Design the push key that sits at either end of a three-key row on a hand-held tester. One shape must serve both ends, turned by half a turn, so we need 20,000 a year.

Heights are from the circuit board's upper face. A tact switch stands centred under the key; its 3 mm button tops out at 3.1 and travels 0.3 at 1.6 N. The housing's deck has its underside at 5.2 to 5.5, as it slopes, and the surface round the key is at 8.4. The hole in the deck is 10.6 along the tester and 12.25 across, with R2 at the two corners on the row's outer end. Its inner edge is the face of a 1.1 thick divider, which stands between this key and the middle one and is crowned to 10.4. Under the deck there is 1.5 mm of free room before and behind the hole.

The key goes in from below and must not fall out upward. An oily finger should find it by touch, at least 1.5 mm proud.

At 20,000 a year a small ABS moulding is the natural choice, coloured through so that no paint wears off.

The body is 10.2 x 11.85, which leaves 0.2 of play all round in the hole. Its two outer corners are R1.8. It is symmetrical front to back, so half a turn makes the other end's key.

The top is crowned by 1 mm and stands 2 mm proud, so that a finger finds it from the front, the rear and the row's outer end. Toward the middle key the divider is just as high, and a finger feels only the 0.2 gap. Flanges at front and rear reach 1 mm past the body, 0.8 past the hole's edge, and catch under the deck. They end at 4.9, which is 0.3 below the deck's lowest point, so they do not bind at rest.

The cap is hollow, with 1.2 walls and a 1.4 roof, to avoid a thick lump that would sink. A single stem in the middle comes down to 3.1 and rests on the button. It is a cross of two ribs, 2.4 wide and 0.8 thick at the roof, which draft narrows to 2.2 and 0.6 at the button. A solid 1.6 stem would grow by its draft to 1.8 at the root, thicker than the 1.4 roof, and leave a sink mark in the middle of the crown. The ribs have no fillet at the roof, as it would thicken the roof just there; in use they are only pressed, and don't need one.

The model, in FreeCAD:

```python
"""Side key. z = 0 lies 40 below the circuit board's upper face; x runs along the tester."""

import math
import FreeCAD as App
import Part
from FreeCAD import Vector

DRAFT, RIB_DRAFT = 1, 0.5
BLEND_R, ROOT_R = 0.6, 0.4  # inside corners of walls, and where they meet the roof
GAP = 0.1  # half of it is the tolerance for finding the flange's edges
WIDTH = 65.8
TOP = 48.6
CREST_X = 93
TOP_SLOPE = 1.7
KEY_X = 85
KEY_L = 10.2
KEY_RISE = 2
KEY_CROWN = 1
KEY_PLAY = 0.2
KEY_ROW_HALF, KEY_END_R, KEY_EDGE_R = 23.2, 1.8, 0.8
DIVIDER_Y, DIVIDER_T = 10.6, 1.1
KEY_WALL, KEY_ROOF_T, KEY_FLANGE, KEY_FLANGE_Z, TACT_H = 1.2, 1.4, 1, (43.9, 44.9), 3.1
KEY_STEM = (2.2, 0.6, 0.2)  # width, thickness and corner radius of its two ribs, at the button
MAIN_BOARD_Z = 38.8
MAIN_BOARD_T = 1.2
BOARD_TOP = MAIN_BOARD_Z + MAIN_BOARD_T
SIDE_KEY_W = KEY_ROW_HALF - DIVIDER_Y - DIVIDER_T / 2 - KEY_PLAY


def tan(degrees):
    return math.tan(math.radians(degrees))


def outline(points, z, inset=0):
    """A rectangle around the z axis, through corners (x, y, corner radius) counterclockwise from the low one, moved in by inset."""
    edges, ends = [], []
    for i, (x, y, r) in enumerate(points):
        r -= inset
        centre = Vector(x - math.copysign(inset + r, x), y - math.copysign(inset + r, y), z)
        angle = (180 + 90 * i) % 360
        start, end = [
            centre + Vector(r * math.cos(math.radians(a)), r * math.sin(math.radians(a)), 0)
            for a in (angle, angle + 90)
        ]
        if ends:
            edges.append(Part.makeLine(ends[-1], start))
        edges.append(Part.makeCircle(r, centre, Vector(0, 0, 1), angle, angle + 90))
        ends += [start, end]
    edges.append(Part.makeLine(ends[-1], ends[0]))
    return Part.Wire(edges)


def pad(points, z, draft):
    """An outline (x, y, corner radius), extruded from z[0] up to z[1]; it narrows by the draft on its way."""
    return Part.makeLoft([outline(points, z[0]), outline(points, z[1], (z[1] - z[0]) * tan(draft))], True, True)


def top_z(x):
    return TOP - max(CREST_X - x, 0) * tan(TOP_SLOPE)


def key_plan(width, play=0):
    """A key from above; the row's end is toward +y."""
    end, half, r = KEY_L / 2 + play, width / 2 + play, KEY_END_R + play
    return [(-end, -half, 0), (end, -half, 0), (end, half, r), (-end, half, r)]


width = SIDE_KEY_W

(low, high), crest = KEY_FLANGE_Z, top_z(KEY_X) + KEY_RISE
bow = ((KEY_L / 2 - 0.1) ** 2 + KEY_CROWN**2) / (2 * KEY_CROWN)


def crown(radius):
    """The cylinder along y that the key's top follows."""
    return Part.makeCylinder(radius, WIDTH, Vector(0, WIDTH / 2, crest - bow), Vector(0, -1, 0))


hollow = pad([(x, y, max(r, BLEND_R)) for x, y, r in key_plan(width, -KEY_WALL)], (low, crest), DRAFT)
hollow = hollow.common(crown(bow - KEY_ROOF_T)).removeSplitter()
roof = max(hollow.Faces, key=lambda f: f.CenterOfMass.z)
hollow = hollow.makeFillet(ROOT_R, roof.Edges)

# the key's body starts too long toward -y, and is cut to its flat, drafted end
body_top = crest + 1
long_plan = [(x, y if r else y - 2 * KEY_END_R, KEY_END_R) for x, y, r in key_plan(width)]
cap = pad(long_plan, (low, body_top), RIB_DRAFT)
flat_end = Part.Face(Part.makePolygon([
    Vector(-KEY_L, -width / 2, low),
    Vector(-KEY_L, -width / 2 + (body_top - low) * tan(RIB_DRAFT), body_top),
    Vector(-KEY_L, -width, body_top),
    Vector(-KEY_L, -width, low),
    Vector(-KEY_L, -width / 2, low),
]))
cap = cap.cut(flat_end.extrude(Vector(2 * KEY_L, 0, 0)))
cap = cap.common(crown(bow)).removeSplitter()
# the top's two straight edges along y
top_edges = [
    e for e in cap.Edges
    if e.CenterOfMass.z > crest - 1.5
    and e.BoundBox.XLength < 0.01
    and abs(e.CenterOfMass.x) > KEY_L / 2 - 0.1
]
cap = cap.makeFillet(KEY_EDGE_R, top_edges)

x, y = KEY_L / 2 + KEY_FLANGE, width / 2 - 2 * KEY_FLANGE
flange = pad([(-x, -y, ROOT_R), (x, -y, ROOT_R), (x, y, ROOT_R), (-x, y, ROOT_R)], (low, high), DRAFT)
cap = cap.fuse(flange).removeSplitter()
# where the flange's top meets the key's sides
flange_edges = [
    e for e in cap.Edges
    if all(abs(v.Z - high) < GAP / 2 and abs(v.X) < KEY_L / 2 for v in e.Vertexes)
]
cap = cap.makeFillet(KEY_PLAY, flange_edges)

cap = cap.cut(hollow).removeSplitter()

# the stem: two crossed ribs that widen upward and end inside the roof, without a fillet that would thicken it
rib_w, rib_t, rib_r = KEY_STEM
for x, y in ((rib_w / 2, rib_t / 2), (rib_t / 2, rib_w / 2)):
    corners = [(-x, -y, rib_r), (x, -y, rib_r), (x, y, rib_r), (-x, y, rib_r)]
    cap = cap.fuse(pad(corners, (BOARD_TOP + TACT_H, crest - KEY_ROOF_T / 2), -DRAFT))
cap = cap.removeSplitter()

result = cap
Part.show(result)
```
